The steel deck of a palletizing station is 10 mm thick and has an opening of 216 x 422 mm, through which a fitter reaches the sensor cables. A loose cover plate, 214 x 420 x 4 mm, must lie in it flush with the deck and be held down at its two short ends. Its countersunk holes for M5 screws are 190 mm apart and 13 mm in from each end of the opening. We need the piece that carries one end of the cover, 600 a year. Someone may step on the plate, so allow 1000 N on one end. Nothing may hang below the deck, because cables pass there.

The cover is 4 mm thick and the deck 10, so a 6 mm strip fills the rest: its underside is level with the deck's and the cover lies flush on top. It is laser-cut from S235, which welds straight to the deck.

The strip is 215 mm long, because at 216 it would have no play to go into the opening. It is welded along its back edge and both ends. Square edges would leave no room for that weld: on top a bead would lift the cover, which has only 1 mm of play all round, and underneath it would hang below the deck. So the lower edges of the back and both ends have a bevel of 3 mm at 45°, which is filled from below and ground flush. The strip is 25 mm wide, which puts 24 mm of it under the cover. If the whole 1000 N acts on its free edge, the strip itself sees at most 1000 x 25 / (215 x 6² / 6) = 19 MPa. A weld 3 mm deep along the back alone would see 1000 x 25 / (215 x 3² / 6) = 78 MPa, a third of the steel's yield strength of 235 MPa.

Two M5 threads, 190 mm apart, go right through. In 6 mm they have more than seven turns, so no nuts are needed where nobody can hold them. The holes sit 13 mm from the back edge, close to the middle of the strip.

The part in CadQuery (millimetres):

```python
"""Hatch ledge: it carries one end of the cover (HATCH). The origin lies midway between the threads, on the underside; the back edge, at the end of the opening, is at y = 13."""

import cadquery as cq

DECK_T = 10
HATCH = (214, 420, 4)
LEDGE_W = 25
LEDGE_PLAY = 0.5  # at each end, to go into the opening
LEDGE_BEVEL = 3  # room for the weld, which is filled from below and ground flush

LEDGE_T = DECK_T - HATCH[2]
LEDGE_HOLES = [(x, 0) for x in (12 - HATCH[0] / 2, HATCH[0] / 2 - 12)]  # M5

ledge = (
    cq.Workplane("XY", origin=(0, 13 - LEDGE_W, 0))
    .box(HATCH[0] + 2 * (1 - LEDGE_PLAY), LEDGE_W, LEDGE_T, centered=(True, False, False))
    .faces("<Z")
    .edges("not <Y")
    .chamfer(LEDGE_BEVEL)  # all lower edges but the free one
    .faces(">Z")
    .workplane(origin=(0, 0, 0))
    .pushPoints(LEDGE_HOLES)
    .hole(5)
)

result = ledge
```
